- Floor and two ends of a service box under a milling machine. The box holds a spindle chiller and a drawer of air valves, about 40 kg in all.
- Datum: the middle of the floor's underside; x along the box, -y its front.
- Stands on two steel tubes at y -195 and 205. M6 screws come up through them at x -245 and 270 into the slide bars.
- Four slide bars, 25 square, lie on the floor and are welded to it at x -245, 55, 180 and 270, from y -340 to 260.
- Chiller and drawer run on top of the bars and come out at the front. The chiller fills x -295 to 105 and gives off warm air.
- A hood covers front, back and top: 696 inside, roof at z 413, M4 screws at x ±250, z 16, front and back.
- Box length: 650.
- 12 a year.

One sheet of 2 mm DC01, cut by laser and folded, makes floor, ends and lips.

The two ends rise to 411, which leaves 2 under the hood's roof. The hood closes front and back, so there the sheet has only a lip, 25 high. The drawers run at 27, floor plus slide bar, and pass 2 above it. The lip stiffens the floor's edge and takes the hood's screws: two 5.4 holes in each, for pressed-in M4 nuts, since nobody can reach behind them once the hood is on.

The left end stands beside the chiller, so some of its warm air leaves there through 30 slots of 130 x 8, about 300 cm² in all.

Four 6.6 holes in the floor let the M6 screws through to the slide bars. The screws pull bars and floor down on the tubes, so the 40 kg doesn't hang on thin sheet. The corners are left open, which saves welding them.

The model, in build123d:

```python
"""Unit base."""

import math
from itertools import pairwise, product as every
from build123d import *

TIE = (100, 100, 5)
BASE_Z = 110
TIE_TOP = BASE_Z + TIE[1]
STRINGER_YS = ((-600, 600), (-600, -200, 600))
SKIN = 2
UNIT_AT, UNIT = (2425, -405, TIE_TOP), (650, 700, 415)
UNIT_LIP, UNIT_SCREW_X = 25, 250
UNIT_RUNNER_XS = (-245, 55, 180, 270)
CLINCH_HOLE = 5.4  # for an M4 self-clinching nut
THREADS = {3: (0.5, 2.5, 3.4, 6.5, 2.5), 4: (0.7, 3.3, 4.5, 8, 3), 5: (0.8, 4.2, 5.5, 9.5, 4), 6: (1, 5, 6.6, 11, 5), 8: (1.25, 6.8, 9, 14, 6),
    10: (1.5, 8.5, 11, 18, 8), 12: (1, 11, 13, 20, 10), 20: (2.5, 17.5, 22, 33, 17)}
WAYS = {"+x": (1, 0, 0), "-x": (-1, 0, 0), "+y": (0, 1, 0), "-y": (0, -1, 0), "+z": (0, 0, 1), "-z": (0, 0, -1)}
BELOW = (Align.CENTER, Align.CENTER, Align.MAX)
CUT = Mode.SUBTRACT
SIDES = (-1, 1)


def on(way, level, points=((0, 0),)):
    """Places on the face that looks along way at that level; a point is the two other coordinates, in the order x, y, z."""
    k = "xyz".index(way[1])
    return [Location(Plane((*p[:k], level, *p[k:]), x_dir=(0, 1, 0) if k == 0 else (1, 0, 0), z_dir=WAYS[way])) for p in points]


def drill(places, d, depth):
    with Locations(*places):
        Cylinder(d / 2, depth, align=BELOW, mode=CUT)


def clear(places, thread, depth, sunk=0):
    """Clearance holes, counterbored so deep."""
    drill(places, THREADS[thread][2], depth)
    if sunk:
        drill(places, THREADS[thread][3], sunk)


def outline(plane, points):
    """A polygon; a third number in a point rounds that corner."""
    with BuildSketch(plane) as section:
        Polygon(*(p[:2] for p in points), align=None)
        for x, y, r in (p for p in points if len(p) == 3):
            fillet(section.vertices().sort_by_distance((x, y, 0))[0], r)
    return section.sketch


def folded(plane, points, t, radius=None):
    """Section of a sheet along its middle line, bent at that inner radius or at one thickness."""
    line = [Vector(p) for p in points]
    normals = [(b - a).normalized().rotate(Axis.Z, 90) for a, b in pairwise(line)]
    mitres = [normals[0], *((m + n) / (1 + m.dot(n)) for m, n in pairwise(normals)), normals[-1]]
    turns = [0, *(math.copysign(1, m.cross(n).Z) for m, n in pairwise(normals)), 0]
    faces = [[(*tuple(p + m * side * t / 2)[:2], *([(radius or t) + t * (1 - side * turn) / 2] if turn else []))
        for p, m, turn in zip(line, mitres, turns)] for side in SIDES]
    return outline(plane, faces[0] + faces[1][::-1])


def channel(plane, w, heights, t, radius=None):
    """A folded U, w wide outside, that stands on 0; a negative height folds down, none leaves that side flat."""
    z = math.copysign(t / 2, sum(heights))
    legs = [[(s * (w - t) / 2, z), (s * (w - t) / 2, h)] if h else [(s * w / 2, z)] for s, h in zip(SIDES, heights)]
    return folded(plane, legs[0][::-1] + legs[1], t, radius)


def pan(length, width, ends, sides, t):
    """A sheet folded at its two ends and its two sides, with open corners."""
    extrude(channel(Plane.XZ, length, ends, t), width / 2 - 2.2 * t, both=True)
    extrude(channel(Plane.YZ, width, sides, t), length / 2 - 2.2 * t, both=True)


UNIT_SCREWS = [(s * UNIT_SCREW_X, 16) for s in SIDES]
UNIT_FOOT_YS = [y - UNIT_AT[1] for y in STRINGER_YS[1][:2]]
UNIT_FEET = list(every(UNIT_RUNNER_XS[::3], UNIT_FOOT_YS))


def air_slots(plane, at, columns):
    with BuildSketch(plane) as slots:
        with Locations(at), GridLocations(150, 24, columns, 10):
            SlotOverall(130, 8)
    extrude(slots.sketch, SKIN, mode=CUT)


with BuildPart() as base:
    inner = UNIT[1] / 2 - SKIN
    pan(UNIT[0], 2 * inner, (UNIT[2] - 2 * SKIN,) * 2, (UNIT_LIP,) * 2, SKIN)
    clear(on("-z", 0, UNIT_FEET), 6, SKIN)
    drill(on("+y", inner, UNIT_SCREWS) + on("-y", -inner, UNIT_SCREWS), CLINCH_HOLE, SKIN)
    air_slots(Plane.YZ.offset(-UNIT[0] / 2), (0, 270), 3)  # the chiller's air outlet

result = base.part
```
